Design the upper end of a robot's column, where the shoulder frame comes off for transport and repair.

The column is a 40 x 40 x 2 mm steel tube. The shoulder frame sits on top with a flat steel plate, 84 mm wide across the robot and 70 mm front to back. It has four M6 threads, 64 mm apart across and 48 mm front to back, centred on the tube. The threads are entered from below, so a key needs room beside the tube.

The joint carries 93 N m fore and aft and 44 N m sideways when somebody leans on a corner of the loaded tray. Cables climb 44 mm behind the tube's axis; stay clear of them. The part stays on the column for good. It lives inside a closed shell, indoors. 100 a year.

The threads are in the frame's plate, so the screws must come up from below, beside the tube. That calls for a flange: a flat S235 plate, laser cut, welded to the tube and powder coated with it.

The thread pattern puts each screw 12 mm outside the tube's side face, so a 10 mm cap head fits next to the weld. The holes are 6.6 mm.

The worst screw pulls with 93 / (2 x 0.048) + 44 / (2 x 0.064) = 1,310 N. At 12 mm from the tube's side that bends the plate with 15.7 N m. Half the plate's depth, 35 mm, resists it; at 6 mm thick the stress is about 75 MPa.

The outline matches the frame's plate at 84 x 70 mm, with 8 mm corners, and leaves 9 mm to the cables. There is a 20 mm hole in the middle.

The part in build123d (millimetres):

```python
"""Column head."""

from build123d import *

CORNERS = [(1, 1), (-1, 1), (-1, -1), (1, -1)]
CLEAR = {3: 3.4, 4: 4.5, 5: 5.5, 6: 6.6, 8: 9}  # clearance holes
PLATE_T = 6
HEAD_PLATE, HEAD_PLATE_HOLES = (84, 70), (64, 48)


def grid(size, centre=(0, 0)):
    return [(centre[0] + sx * size[0] / 2, centre[1] + sy * size[1] / 2) for sx, sy in CORNERS]


outline = RectangleRounded(*HEAD_PLATE, 8)
thickness = PLATE_T
holes = [(CLEAR[6], grid(HEAD_PLATE_HOLES)), (20, [(0, 0)])]

with BuildPart() as plate:
    with BuildSketch():
        add(outline)
        for d, places in holes:
            with Locations(list(places)):
                Circle(d / 2, mode=Mode.SUBTRACT)
    extrude(amount=thickness)

result = plate.part
```
